This part ties the two track pontoons of a beach crawler to its chassis at the rear. Heights are from the ground, x from the vehicle's middle.

- Pontoons: 12 mm pins at x = ±237, heights 119 and 260. A ledge lies 19.1 mm below each pin, and the pontoon plates stand at x = ±258.
- Two 25 mm square rails butt on its front at x = ±101, height 353.5. Each has an M8 thread and a 12 mm hollow dowel, 10 mm proud.
- A mast block butts beside them, with an M8 thread at x = 137, same height.
- The deck's underside is at 366, with M6 screws at x = ±75 and ±120.
- M10 eyes: towing at (0, 215), tether at (126, 316). An M5 cable clip sits at (70, 275).
- A 22 mm plug at (-40, 286) is fitted by hand from behind.
- On each side two drive leads pass fore and aft between the upper and lower pins: 8 mm at x = ±218, height 218, and 6 mm at x = ±226, height 192.

The tow eye pulls rearward with 890 N. Keep 170 mm clear over the middle 300 mm. Salt water and sand; twelve a year.

All the interfaces lie in one upright plane, so a flat plate joins them without welds. I laser-cut it from 12 mm 6061-T6, then drill, ream and tap it in a jig, because pins and dowels need better holes than the laser leaves. It is hard-anodised against the sea.

The middle arches to 190 mm, and sloping legs reach down to the lower pins. Each ear ends 19 mm below its pin, so it rests on the ledge with the holes in line. Its side stops 0.1 mm from the pontoon plate. The pin holes are 12.3 mm, for fitting by hand.

A 56 mm hole gives fingers room round the plug. It is also the weak section under tow. Even if the pins alone held the plate, 445 N x 197 mm over 120 x 12² / 6 mm³ gives 30 MPa, far below the yield of about 276 MPa. The 12 mm thickness also leaves 3 mm of metal either side of the M6 threads in the top edge.

The model, in CadQuery:

```python
"""Rear cross member, drawn lying flat: x across from the vehicle's middle, y up from the ground, z forward from the rear face."""

import cadquery as cq

GAUGE = 838
PLATE_U = 155
PLATE_T = 6
FACE_U = PLATE_U + PLATE_T
CROSS_T, CROSS_TOP_X = 12, 148
REAR_ARCH = (156, 190)
PIN_X = 237
PIN_ZS = (119, 260)
PIN_HOLE = 12.3
EAR_R = 19
PIN_REACH = GAUGE / 2 - FACE_U - PIN_X  # from the pins to the pontoon's inner plate
DECK_Z = 366
BEAM = 25
BEAM_X = 101
BEAM_Z = DECK_Z - BEAM / 2
TOW_Z = 215
DOWEL_D = 12
DECK_EDGE_XS = (-120, -75, 75, 120)
TETHER_PORT, TETHER_CLIP, TETHER_EYE = (-40, 286), (70, 262), (126, 316)
GUSSET_END_X = 137
M6_PITCH = 1


def both_sides(half):
    """The corners of an outline that is symmetric about x = 0."""
    return [*half, *((-p[0], *p[1:]) for p in reversed(half))]


def deck_edge_drill(d, depth):
    return (
        cq.Workplane("XZ", origin=(0, DECK_Z, CROSS_T / 2))
        .pushPoints([(x, 0) for x in DECK_EDGE_XS])
        .circle(d / 2)
        .extrude(depth)
    )


CLIP_ARM = 13  # a P-clip's screw from its cable


def cross_member(arch):
    low, high = PIN_ZS
    edge = PIN_X + PIN_REACH - 0.1  # the ears stop on the pontoon's plate with the holes in line
    corners = both_sides([
        (*arch, 20),
        (205, low - EAR_R, 6),
        (edge, low - EAR_R, 14),
        (edge, low + 6, 14),
        (196, 205, 12),
        (196, high - EAR_R, 12),
        (edge, high - EAR_R, 14),
        (edge, high + EAR_R - 2, 14),
        (CROSS_TOP_X, 296, 10),
        (CROSS_TOP_X, DECK_Z, 2),
    ])
    member = cq.Workplane("XY").polyline([(x, y) for x, y, _ in corners]).close().extrude(CROSS_T)
    for x, y, radius in corners:
        member = (
            member.edges("|Z")
            .edges(cq.selectors.NearestToPointSelector((x, y, CROSS_T / 2)))
            .fillet(radius)
        )
    return (
        member.faces(">Z").workplane(origin=(0, 0, CROSS_T))
        .pushPoints([(s * PIN_X, z) for s in (1, -1) for z in PIN_ZS]).hole(PIN_HOLE)
        .pushPoints([(BEAM_X, BEAM_Z), (-BEAM_X, BEAM_Z)]).hole(DOWEL_D)  # H7
    )


def make_rear_cross_member():
    clip_screw = (TETHER_CLIP[0], TETHER_CLIP[1] + CLIP_ARM)
    member = (
        cross_member(REAR_ARCH)
        .faces(">Z").workplane(origin=(0, 0, CROSS_T))
        .pushPoints([TETHER_PORT]).hole(56)
        .pushPoints([(GUSSET_END_X, BEAM_Z)]).hole(9)
        .pushPoints([(0, TOW_Z), TETHER_EYE]).hole(10)  # M10
        .pushPoints([clip_screw]).hole(5)  # M5
    )
    # Blind M6 threads, drilled two pitches deeper.
    return (
        member
        .cut(deck_edge_drill(6, 12))
        .cut(deck_edge_drill(6 - M6_PITCH, 12 + 2 * M6_PITCH))
    )


result = make_rear_cross_member()
```
